Five limit switches, three of them on 480 V circuits, sit round a turning cam on an earthed steel plate, and this part insulates their bodies from the plate, 300 a year. From the cam's axis the switches stand every 72 degrees, starting at 4; each body lies between 50 and 80 out and has two M4 screws, at radius 66.7 and 14.9 degrees before its own angle, and at radius 65.0 and 7.3 degrees after it. The screws are 25 long, pass 17.5 of switch and thread into the plate, which is 5 thick; the cam reaches 36 out and starts 5.5 above the plate.

One ring under all five switches is simpler to fit than five loose pads, and its ten holes keep it in place with the switches' own screws. I use GPO-3 glass-mat laminate, which insulates, resists tracking and doesn't creep under the screws. It is routed from sheet, because a laser would char the edges and leave a conducting path.

The ring is 172 outside, 6 beyond the farthest corners of the switch bodies. The bore is 76, which clears the cam's lobes by 2 all round, so end play can't make them rub.

The thickness is 3. With 17.5 of switch above it, a 25 mm screw still has 4.5 in the tapped plate; a thicker ring would take that thread away. The holes are 4.5, which leaves the M4 screws 0.25 all round, so the ring needn't match the plate's tapped holes exactly. They give the switches no room for alignment, as the plate fixes the screws.

CAD program (build123d, mm):

```python
"""Switch pad."""

from build123d import *

UP = (Align.CENTER, Align.CENTER, Align.MIN)
CLEAR = {3: 3.4, 4: 4.5, 5: 5.5, 6: 6.6, 8: 9, 10: 11, 12: 13.5}
CAM_BASE = 32
CAM_LOBE = 36
MICRO_HOLES = ((-12.7, -2), (12.7, -2))
MICRO_SCREW = 4
MICRO_HINGE = (-20, 14)
MICRO_ROLLER = (26, 7.5)
MICRO_ROLLER_D = 9.5
MICRO_FREE = 9.5
SWITCHES = {"standby limit": (76, False), "normal limit": (148, True), "neutral limit": (220, False), "standby auxiliary": (292, False), "normal auxiliary": (4, True)}  # angle, pressed
SWITCH_PAD_D, SWITCH_PAD_BORE, SWITCH_PAD_T = 172, 2 * CAM_LOBE + 4, 3


def tube(outer, bore, length):
    with BuildPart() as piece:
        Cylinder(outer / 2, length, align=UP)
        Hole(bore / 2)
    return piece.part


def switch_seat(angle):
    """A microswitch whose free roller meets the cam's base circle at this angle."""
    roller = (Pos(*MICRO_HINGE) * Rot(0, 0, MICRO_FREE) * Pos(*MICRO_ROLLER)).position
    return Rot(0, 0, angle) * Pos(CAM_BASE + MICRO_ROLLER_D / 2, 0) * Rot(0, 0, 90) * Pos(-roller)


SWITCH_SCREW_AT = [tuple((switch_seat(angle) * Pos(*hole)).position)[:2] for angle, _ in SWITCHES.values() for hole in MICRO_HOLES]

with BuildPart() as pad:
    add(tube(SWITCH_PAD_D, SWITCH_PAD_BORE, SWITCH_PAD_T))
    with Locations(*SWITCH_SCREW_AT):
        Hole(CLEAR[MICRO_SCREW] / 2)

result = pad.part
```
